We need a holder for the switch that feels obstacles at a cart's left side. A flexible 5 mm plastic rod that sticks out sideways turns the switch.

From the centre line (x outward), the nose (y) and the floor (z): the switch's flat underside sits at z 304 and covers x 184 to 230, y 52 to 94. Two M4 screws pass down through its body at x 194 and 220, y 73. The frame offers an upright face at y 53, facing forward, with M4 threads at x 221, z 248 and 268. That face ends at z 276. A frame tube behind the switch begins at y 106.

The rod gives way before it passes on more than about 1 N m, in either direction. The switch must come off from above for replacement. One per cart, 300 a year, indoors.

Since 1 N m is little, the threads and the switch's footprint settle this part, not strength. It is a plain L in 4 mm S235, laser cut and bent once.

The shelf is 46 mm wide and ends flush with the back of the switch at y 94, so the underside is supported except for its front 5 mm, over the bend, and 12 mm stays free to the tube. Its M4 holes are tapped in the sheet; 4 mm holds 5.7 turns, and the switch unscrews from above with no nut to hold.

The leg drops in front of the frame's face to z 238, 10 mm below the lower screw. Its two 4.5 mm clearance holes take the screws from the front. The lower corners are rounded by 3 mm. The piece is tumbled and powder coated, with the threads masked.

The part in build123d (millimetres):

```python
"""Whisker bracket left."""

from build123d import *

CLEAR = {3: 3.4, 4: 4.5, 5: 5.5, 6: 6.6, 8: 9, 10: 11}
DECK = 228
FOOT_Y = (53, 178)
SWITCH_X = (184, 230)
SWITCH_Y = (52, 94)
SWITCH_Z = 304
SWITCH_T = 4
SWITCH_SCREWS = [(x, 73) for x in (194, 220)]
WHISKER_SCREWS = [(221, z) for z in (248, 268)]


def bent(points, t, r=None):
    """The section of a sheet t thick that lies left of a line of points, bent to the inside radius r (t if left out)."""
    r, line = r or t, [Vector(p) for p in points]
    ways = [(b - a).normalized() for a, b in zip(line, line[1:])]
    lefts = [Vector(-w.Y, w.X) for w in (ways[0], *ways, ways[-1])]
    other = [p + (a + b) * (t / (1 + a.dot(b))) for p, a, b in zip(line, lefts, lefts[1:])]
    with BuildSketch() as sketch:
        Polygon(*line, *reversed(other), align=None)
        for p, q, a, b in zip(line[1:], other[1:], ways, ways[1:]):
            for corner, radius in zip((p, q), (r + t, r) if a.cross(b).Z > 0 else (r, r + t)):
                fillet(sketch.vertices().sort_by_distance(corner)[0], radius)
    return sketch.sketch


def along_x(sketch, x0, x1, mode=Mode.ADD):
    """Extrudes a sketch in (y, z) from x0 to x1."""
    extrude(Plane.YZ.offset(x0) * sketch, amount=x1 - x0, dir=(1, 0, 0), mode=mode)


def holes(axis, level, points, d, depth=7):
    """Holes along an axis, reaching depth to each side of a level."""
    with Locations({"x": Plane.YZ.offset(level), "y": Plane.XZ.offset(-level), "z": Plane.XY.offset(level)}[axis]):
        with Locations(*points):
            Hole(d / 2, depth)


front = FOOT_Y[0] - SWITCH_T
with BuildPart() as bracket:
    along_x(bent([(SWITCH_Y[1], SWITCH_Z), (front, SWITCH_Z), (front, DECK + 10)], SWITCH_T), *SWITCH_X)
    fillet(bracket.edges().filter_by(Axis.Y).group_by(Axis.Z)[0], 3)
    holes("y", front, WHISKER_SCREWS, CLEAR[4])
    holes("z", SWITCH_Z, SWITCH_SCREWS, 4)

result = bracket.part
```
